A gloved thumb frees a telescopic handle by rocking this lever on a 3 mm cross pin, with no more than 20 N. Measured from the cross pin's axis, a lock pin stands 13.5 mm in front, with a 5 mm head 2 mm high, its top 0.3 mm above the axis, on a 3 mm neck 2.5 mm long, and must rise at least 2.5 mm; below it a bush's flange, 3.5 mm under the axis, is the rest at lock. A spring 7.5 mm outside and 6.1 mm inside pushes up 12 mm behind the axis, with its top 2 mm above it, giving 8 N at lock and 13 N pressed. The lever works in a pocket 16.5 mm wide, from 18.5 mm in front to 24 mm behind, with its floor 4.5 mm below the axis; it lives in rain and grit, 100,000 a year.

Acetal turns on the steel pin without grease and moulds the whole lever in one piece. It is 16 mm wide and 41 mm long, and the thumb presses about 20 mm behind the axis. The spring then asks for 8 × 12 / 20 = 5 N, rising to 8 N.

The underside sets both ends of the movement. The nose lies flat on the bush, and the tail slopes so that it meets the pocket's floor after 14°. In that angle the nose rises 13.5 × tan 14° = 3.4 mm. A T-slot, open at the front, hooks the lock pin's head with 0.45 mm of play so that it doesn't bind as the lever tilts; 2.9 mm of lift remains.

The thumb end is hollow with 2 mm side walls, which avoids a thick block and houses the spring. Its roof isn't even: it grows from 1.6 mm at the front to 3.3 mm at the tail. A 5.1 mm spigot centres the spring. Two slots core out the nose. The pivot hole is 3.2 mm, for free rocking.

The part in FreeCAD (millimetres):

```python
"""Lock lever. The cross pin's axis lies at x 30, z 18.5; x runs from nose to tail, z up."""

import FreeCAD as App
import Part
from FreeCAD import Vector
from math import cos, radians, sin, tan

DRAFT = 1
NOSE_X, TAIL_X, LOCK_W = 12, 53, 16
PIN_X, ROCK_X, SPRING_X = 16.5, 30, 42  # lock pin, cross pin and spring
WELL_Z = 14
FLOOR_Z = 15
ROCK_Z = 18.5
CEILING_Z = 20.5
ROCK = 14
PIN_D = 5
PIN_TOP_Z = 18.8
NECK_D = 3
PIN_HEAD = 2
SLOT_PLAY = 0.45
CROSS_D = 3
SPRING_D = 7.5
SPRING_WIRE = 0.7
ROCK_HOLE = CROSS_D + 0.2


def rounded(nose_x, tail_x, side, z, inset):
    """A plan from nose to tail, with small corners at the nose and a round tail."""
    nose_x, tail_x, side = nose_x + inset, tail_x - inset, side - inset
    nose_r, tail_r = 1 - inset, side - 0.5
    nose_m = nose_r * (1 - cos(radians(45)))
    tail_m = tail_r * (1 - cos(radians(45)))

    def line(a, b):
        return Part.LineSegment(Vector(*a, z), Vector(*b, z)).toShape()

    def arc(a, b, c):
        return Part.Arc(Vector(*a, z), Vector(*b, z), Vector(*c, z)).toShape()

    return Part.Wire([
        line((nose_x + nose_r, -side), (tail_x - tail_r, -side)),
        arc((tail_x - tail_r, -side), (tail_x - tail_m, tail_m - side), (tail_x, tail_r - side)),
        line((tail_x, tail_r - side), (tail_x, side - tail_r)),
        arc((tail_x, side - tail_r), (tail_x - tail_m, side - tail_m), (tail_x - tail_r, side)),
        line((tail_x - tail_r, side), (nose_x + nose_r, side)),
        arc((nose_x + nose_r, side), (nose_x + nose_m, side - nose_m), (nose_x, side - nose_r)),
        line((nose_x, side - nose_r), (nose_x, nose_r - side)),
        arc((nose_x, nose_r - side), (nose_x + nose_m, nose_m - side), (nose_x + nose_r, -side)),
    ])


def slot(x, y, length, width, z, inset):
    """A plan with round ends, lengthwise along x."""
    half = (length - width) / 2
    r = width / 2 - inset
    a, b = Vector(x - half, y - r, z), Vector(x + half, y - r, z)
    c, d = Vector(x + half, y + r, z), Vector(x - half, y + r, z)
    return Part.Wire([
        Part.LineSegment(a, b).toShape(),
        Part.Arc(b, Vector(x + half + r, y, z), c).toShape(),
        Part.LineSegment(c, d).toShape(),
        Part.Arc(d, Vector(x - half - r, y, z), a).toShape(),
    ])


def drafted(plan, size, height):
    """A solid that narrows upwards from the plan at the floor."""
    bottom = plan(*size, FLOOR_Z, 0)
    top = plan(*size, FLOOR_Z + height, height * tan(radians(DRAFT)))
    return Part.makeLoft([bottom, top], True, True)


def lock_underside():
    """The nose rests on the bush when locked, the tail on the pocket's floor when pressed."""
    rise = ((TAIL_X - ROCK_X) * sin(radians(ROCK)) - (ROCK_Z - WELL_Z)) / cos(radians(ROCK))
    return [(NOSE_X, FLOOR_Z), (PIN_X + 6, FLOOR_Z), (ROCK_X, FLOOR_Z + 0.3), (TAIL_X, ROCK_Z + rise)]


def pin_slot():  # the T-slot in the lock lever's nose, which takes the lock pin's head
    shelf = PIN_TOP_Z - PIN_HEAD - SLOT_PLAY
    end_x = PIN_X + PIN_D / 2 + 1
    head_w = PIN_D + 0.4
    neck_w = NECK_D + 0.3
    head = Part.makeBox(end_x, head_w, PIN_HEAD + 2 * SLOT_PLAY, Vector(0, -head_w / 2, shelf))
    neck = Part.makeBox(end_x, neck_w, shelf - FLOOR_Z, Vector(0, -neck_w / 2, FLOOR_Z))
    return head.fuse(neck).removeSplitter()


def side_point(x, z):
    return Vector(x, -LOCK_W, z)


nose_top = side_point(NOSE_X, CEILING_Z + 1)
tail_top = side_point(TAIL_X, CEILING_Z + 3.5)
dip = side_point(NOSE_X + 6, CEILING_Z + 1.5)
underside = Part.makePolygon([nose_top] + [side_point(x, z) for x, z in lock_underside()] + [tail_top])
back = Part.BSplineCurve()
back.interpolate([tail_top, side_point(ROCK_X, CEILING_Z + 2), dip])
nose = Part.Arc(dip, side_point(NOSE_X + 3.5, CEILING_Z + 2.2), nose_top)
profile = Part.Face(Part.Wire(underside.Edges + [back.toShape(), nose.toShape()]))
profile = profile.extrude(Vector(0, 2 * LOCK_W, 0))

lever = drafted(rounded, (NOSE_X, TAIL_X, LOCK_W / 2), 10).common(profile)
top = max(lever.Faces, key=lambda f: f.CenterOfMass.z)
lever = lever.makeFillet(1.2, [e for e in top.Edges if e.BoundBox.XMax > ROCK_X])

room = drafted(rounded, (PIN_X + 5.5, TAIL_X - 2, LOCK_W / 2 - 2), CEILING_Z - FLOOR_Z)
lever = lever.cut(room)
ceiling_edges = [e for e in lever.Edges if all(abs(v.Z - CEILING_Z) < 1e-5 for v in e.Vertexes)]
lever = lever.makeFillet(0.5, ceiling_edges)

# cores out the nose
cores = [
    drafted(slot, (PIN_X + 0.5, y, 6.5, 1.8), CEILING_Z - FLOOR_Z - 0.5)
    for y in (-(LOCK_W - 5.5) / 2, (LOCK_W - 5.5) / 2)
]
# spigot for the spring
spigot_base = Vector(SPRING_X, 0, CEILING_Z - 1.5)
spigot = Part.makeCylinder(SPRING_D / 2 - SPRING_WIRE - 0.5, 1.5, spigot_base).cut(
    Part.makeCylinder(1.5, 1.5, spigot_base)
)
cross_hole = Part.makeCylinder(
    ROCK_HOLE / 2, 2 * LOCK_W, Vector(ROCK_X, -LOCK_W, ROCK_Z), Vector(0, 1, 0)
)

result = lever.cut(cores).fuse(spigot).cut(pin_slot()).cut(cross_hole)
Part.show(result)
```
